When an amphibious toy tilts its pontoons fully one way its nose dips, and the nose compartment floods. This part must keep the nose up with the compartment full of water.

Datum: centre line, front face of the compartment's rear bulkhead, inside floor; y forward, z up; mm.
- The room is a bowl, widest near y 27: half-width about 32 at the floor, 47 at z 6, 56 at the top. It narrows to a blunt end, near y 72 at the floor and y 92 at the top.
- A flat tray covers it at z 20.4. Along the bowl's wall, and within 2 of it, a lip hangs 1.5 below the tray.
- Posts Ø9 stand at (±45, 22.5) and (0, 81.5).
- Screw heads Ø5, 2.2 high, lie on the floor at (0, 20.5) and (0, 38.5).
- Drains of Ø3 must stay open: in the floor at (0, 3), in the tray at (±48, 11.5) and (±9.5, 76).
- It drops in from above and needs no fixing of its own.
- Fresh and salt water; 100,000 a year.

Lift that survives a leak has to come from closed cells, so this is a block of foam at 30 g a litre. Every litre then lifts almost a kilogram. Its plan is about 4,300 mm² and it is 20 mm high, so it displaces roughly 80 cm³.

The sides stop at x ±39.5, a millimetre inside the posts. The rear face stands at y 6.5, clear of the floor drain, and the nose ends at y 74.5, short of the tray's drains. Below, the block follows the bowl with 0.3 mm of room. Its top lies 0.2 mm under the tray, which holds it down.

Two pockets of 6.4 mm take the screw heads, so the block sits flat. It is foamed in a shut mould, parted at its top face. All sides lean in by 1.5° and the pockets open downward, so it leaves the mould straight.

CAD program (build123d, mm):

```python
"""Bow foam. Lies in the nose compartment (the scoop), under its tray. The brief's datum is at (0, 83.5, 87.6) here; the axes point the same way."""

from math import cos, radians, sin, tan
from build123d import *

HULL_WALL = 1.6
DRAFT = 0.7
BOSS = 5.2
FOAM_GAP = 0.2
RIM_Z = 108
SCOOP_Z = 86
SCOOP_RIM = [(8, 177, 3), (21, 149, 50), (61, 119, 20), (52, 84, 50), (31, 63, 3)]
SCOOP_KNEE = [(7, 171, 3), (18, 146, 45), (55, 117, 18), (47, 86, 45), (28, 67, 3)]
SCOOP_FLOOR = [(5, 156, 2), (13, 138, 30), (33, 114, 12), (29, 92, 30), (18, 76, 2)]
SCOOP = [(RIM_Z + 0.3, SCOOP_RIM), (89, SCOOP_KNEE), (SCOOP_Z, SCOOP_FLOOR)]
CHIN_KEEL_SCREWS = ((122, SCOOP_Z), (104, SCOOP_Z))
FLOAT_GAP = 0.3
BOW_FOAM = [(8, 158, 3), (17, 146, 30), (39.5, 128, 6), (39.5, 90, 6)]


def both(half):
    """A closed outline from its right half."""
    return [*half[::-1], *[(-p[0], *p[1:]) for p in half if p[0]]]


def corners(points):
    """For each corner of an outline: its place, the ways to its neighbours, its inward mitre, its radius and whether it is convex."""
    spots = [Vector(p[0], p[1]) for p in points]
    hand = 1 if sum(a.cross(b).Z for a, b in zip(spots, spots[1:] + spots[:1])) > 0 else -1
    for k, p in enumerate(points):
        back, on = spots[k - 1] - spots[k], spots[(k + 1) % len(spots)] - spots[k]
        n1, n2 = (Vector(-v.Y, v.X).normalized() * hand for v in (-back, on))
        yield spots[k], back, on, (n1 + n2) / (1 + n1.dot(n2)), p[2] if len(p) > 2 else 0, on.cross(back).Z * hand > 0


def inset(points, depth):
    return [((at + mitre * depth).X, (at + mitre * depth).Y, r and max(r - depth * (1 if convex else -1), 0.4)) for at, _, _, mitre, r, convex in corners(points)]


def ring(points, z, soft=False):
    """The outline as a wire at height z (or z(y)), its corners rounded; soft corners are parabolic blends of that length."""
    lift = lambda v: Vector(v.X, v.Y, z(v.Y) if callable(z) else z)
    bends = []
    for at, back, on, _, r, _ in corners(points):
        half = radians(back.get_angle(on)) / 2
        reach = r if soft or not r else r / tan(half)
        if soft and r:
            a, b = (at + v.normalized() * min(reach, 0.7 * v.length) for v in (back, on))
            bends.append((lift(a), Edge.make_bezier(lift(a), lift(at), lift(b)), lift(b)))
        elif r:
            reach = min(reach, 0.48 * back.length, 0.48 * on.length)
            a, b = (at + v.normalized() * reach for v in (back, on))
            middle = at + (a + b - at * 2).normalized() * (reach * (1 - sin(half)) / cos(half))
            bends.append((lift(a), Edge.make_three_point_arc(lift(a), lift(middle), lift(b)), lift(b)))
        else:
            bends.append((lift(at), None, lift(at)))
    return Wire([e for (_, bend, end), (start, _, _) in zip(bends, bends[1:] + bends[:1]) for e in (bend, Edge.make_line(end, start)) if e])


def taper(points, z0, z1, draft=DRAFT):
    """The outline at z0, carried to z1 and drawn in by the draft (out, if that is negative)."""
    if not draft:
        return Solid.extrude(Face(ring(points, z0)), (0, 0, z1 - z0))
    return Solid.make_loft([ring(points, z0), ring(inset(points, abs(z1 - z0) * tan(radians(draft))), z1)], ruled=True)


def pin(at, z0, z1, d, draft=0):
    """A round of diameter d at z0 that grows by the draft toward z1."""
    base, high = Plane((*at, z0), x_dir=(1, 0, 0), z_dir=(0, 0, z1 - z0)), abs(z1 - z0)
    return Solid.make_cone(d / 2, d / 2 + high * tan(radians(draft)), high, base) if draft else Solid.make_cylinder(d / 2, high, base)


def dome(levels, wall=0.0):
    """A bowl from its open rim, past a knee, to its flat end, each (z, half outline); with wall, the room inside it."""
    way = 1 if levels[2][0] > levels[0][0] else -1
    shifts = ((1, -0.3), (0.9, -0.85), (0.4, -1))
    cages = [(z + way * wall * lower, inset(both(half), wall * inward)) for (z, half), (inward, lower) in zip(levels, shifts)]
    rings = []
    for k in range(7):
        t = k / 6
        blend = lambda values: sum(share * v for share, v in zip(((1 - t) ** 2, 2 * t * (1 - t), t * t), values))
        rings.append(ring([tuple(map(blend, zip(*same))) for same in zip(*(c[1] for c in cages))], blend([c[0] for c in cages])))
    return Solid.make_loft(rings)


FOAM_HOLE = BOSS + 1.2


def head_rooms(screws):
    """Pockets in the block for the screw heads on the compartment's floor."""
    return [pin((0, y), z + HULL_WALL + 3, z, FOAM_HOLE, 2) for y, z in screws]


with BuildPart() as block:
    add(dome(SCOOP, HULL_WALL + FLOAT_GAP))
    add(taper(both(BOW_FOAM), RIM_Z - FOAM_GAP, SCOOP_Z, 1.5), mode=Mode.INTERSECT)
    add(head_rooms(CHIN_KEEL_SCREWS), mode=Mode.SUBTRACT)

result = block.part
```
